This cover keeps rain and spray off the fuel tank at one end of a drone's frame. Measure from the middle of the frame's top, with x toward that end and z up.

- The frame is 332 mm wide. Beams to stand on cross it at x = 76.5 to 96.5 and 230 to 270.
- Fixings: M4 thumb screws into each side of the frame at x = 103 and 172, z = -10. Their nut heads stand out 1 mm.
- A removable spray tank comes up to x = 73.
- The fuel tank below fills x = 99 to 225 and y = ±118, up to z = 81. Its outer top edge is bevelled, from x = 225 at z = 41 to x = 207 at the top.
- Its 52 mm filler comes up through the cover at x = 142. A rubber ring for a 56 mm hole closes the gap, so that spilt petrol runs off outside, over the cover.
- Outdoors all season, in rotor downwash.
- Removed by hand for service.
- 200 a year.

A large, thin, lightly loaded shell at 200 a year suits vacuum forming, on one single-sided tool. ASA keeps its colour and toughness in sunlight. Petrol attacks it, though: a spill at the filler must be wiped off at once, or the sheet may dull and crack there. The finished wall is 1.8 mm.

The shell runs from x = 78 to 267, so its ends stand on the two beams and the inner one clears the spray tank. It rises 99 mm, over the fuel tank. Every wall leans inward, about 1 degree on the skirts and more above, so it leaves the mould. Corners are rounded, from 12 mm beside the spray tank to about 40 at the outer end, so the sheet doesn't thin too far there.

A 20 mm skirt drops outside each rail between x = 89 and 190 only, where the thumb screws are. Inside it measures 334 mm, which just passes the nut heads. Screw holes are 5.5 mm for M4, to take up forming tolerance. The 56 mm filler hole is cut after forming.

The part in build123d (millimetres):

```python
"""Rear canopy."""

import functools
import math
from build123d import *

CLEAR = {3: 3.4, 4: 4.5, 5: 5.5, 6: 6.6}  # clearance holes
SKIRT = 20
CANOPY_WALL = 1.8
THUMB_Z = -10
FRONT_CANOPY = [(-SKIRT, 104.6, 274.4, 169.15, 12, 42), (0, 105, 274, 168.8, 12, 42), (24, 106.5, 260, 164, 14, 46), (47, 108, 241, 156, 16, 50),
                (66, 110, 217, 146, 18, 48), (78, 114, 188, 134, 20, 42), (83, 124, 162, 116, 14, 22)]
FRONT_CROWN = [(28, 109, 254, 100, 14, 44), (52, 110.5, 240, 96, 15, 44), (73, 112, 216, 90, 16, 44), (86, 116, 182, 80, 18, 38), (92, 126, 158, 62, 12, 18)]
REAR_CANOPY = [(-SKIRT, 77.6, 267.4, 169.15, 12, 36), (0, 78, 267, 168.8, 12, 36), (25, 79.5, 258, 165, 13, 38), (52, 81.2, 246, 158, 15, 40),
               (74, 84, 234, 150, 17, 42), (85, 88, 223, 140, 19, 42), (89, 96, 209, 126, 18, 36)]
REAR_CROWN = [(58, 84.5, 240, 108, 14, 36), (77, 86.4, 231, 104, 15, 38), (91, 89.5, 221, 97, 17, 38), (96, 94, 211, 88, 17, 34), (99, 101, 199, 76, 14, 28)]
FRONT_SKIRT, REAR_SKIRT = (116, 200), (89, 190)
FRONT_THUMBS, REAR_THUMBS = (131, 182), (103, 172)
FUEL_X = 162
FUEL_NECK_X = -20
FUEL_HOLE = 56


def along(at, way):
    """A place whose z points the given way."""
    return Plane(at, z_dir=way).location


def bore(at, way, d, depth, mode=Mode.SUBTRACT):
    """A round hole (or, added, a round boss) in the part being built, from a point the given way."""
    add(along(at, way) * Solid.make_cylinder(d / 2, depth), mode=mode)


def block(x, y, z, r=0, mode=Mode.ADD, axis=Axis.Z):
    """A box between limits, with its edges along one axis rounded."""
    box = Solid.make_box(x[1] - x[0], y[1] - y[0], z[1] - z[0], Plane((x[0], y[0], z[0])))
    add(box.fillet(r, box.edges().filter_by(axis)) if r else box, mode=mode)


def on_curve(table, x):
    """A table's row for any value of its first column, on a smooth curve through the rows."""
    i = min(sum(row[0] <= x for row in table[1:]), len(table) - 2)
    before, a, b, after = table[max(i - 1, 0)], table[i], table[i + 1], table[min(i + 2, len(table) - 1)]
    h, t = b[0] - a[0], (x - a[0]) / (b[0] - a[0])
    return [(1 + 2 * t) * (1 - t) ** 2 * p + t * t * (3 - 2 * t) * q + h * t * (1 - t) * ((1 - t) * (q - o) / (b[0] - before[0]) - t * (r - p) / (after[0] - a[0]))
            for o, p, q, r in zip(before, a, b, after)]


def hump(rows, way, wall=0.0):
    """A smooth body through level outlines, or the room inside its wall; way is -1 for the front canopy."""
    steps, top = (1, rows[-1][0]) if len(rows) == 2 else (10, rows[-1][0] - wall)
    with BuildPart() as body:
        for k in range(steps + 1):
            z = rows[0][0] + (top - rows[0][0]) * math.sin(1.3 * k / steps) / math.sin(1.3)
            ball = [(on_curve(rows, z + wall * math.sin(a)), wall * math.cos(a)) for a in (math.radians(d) for d in range(0, 91 if z > 0 else 1, 10))]
            inner, outer, half = max(row[1] + w for row, w in ball), min(row[2] - w for row, w in ball), min(row[3] - w for row, w in ball)
            with BuildSketch(Plane.XY.offset(z)) as level:
                with Locations((way * (inner + outer) / 2, 0)):
                    Rectangle(outer - inner, 2 * half)
                fillet(level.vertices().group_by(Axis.X)[::way][0], ball[0][0][4] - wall)
                fillet([v for v in level.vertices() if abs(way * v.X - outer) < 1e-6], ball[-1][0][5] - wall)
        loft()
    return body.part


@functools.cache
def canopy_body(way, wall=0.0):
    rows, crown = (FRONT_CANOPY, FRONT_CROWN) if way < 0 else (REAR_CANOPY, REAR_CROWN)
    with BuildPart() as body:
        for part in (rows[:2], rows[1:], crown):  # skirt, hump and crown
            add(hump(part, way, wall))
    return body.part


def canopy_holes(way):
    holes = [((way * x, s * 172, THUMB_Z), (0, -s, 0), CLEAR[5], 8) for x in (FRONT_THUMBS if way < 0 else REAR_THUMBS) for s in (-1, 1)]
    return holes + [((FUEL_X + FUEL_NECK_X, 0, REAR_CROWN[-1][0] + 1), (0, 0, -1), FUEL_HOLE, 6)] * (way > 0)


way = 1

start, end = sorted(way * x for x in (FRONT_SKIRT if way < 0 else REAR_SKIRT))
with BuildPart() as shell:
    add(canopy_body(way))
    add(canopy_body(way, CANOPY_WALL), mode=Mode.SUBTRACT)
    for x in ((start - 200, start), (end, end + 200)):  # all but the two skirts ends on the frame's top
        block(x, (-200, 200), (-SKIRT - 1, 0), mode=Mode.SUBTRACT)
    for hole in canopy_holes(way):
        bore(*hole)

result = shell.part
```
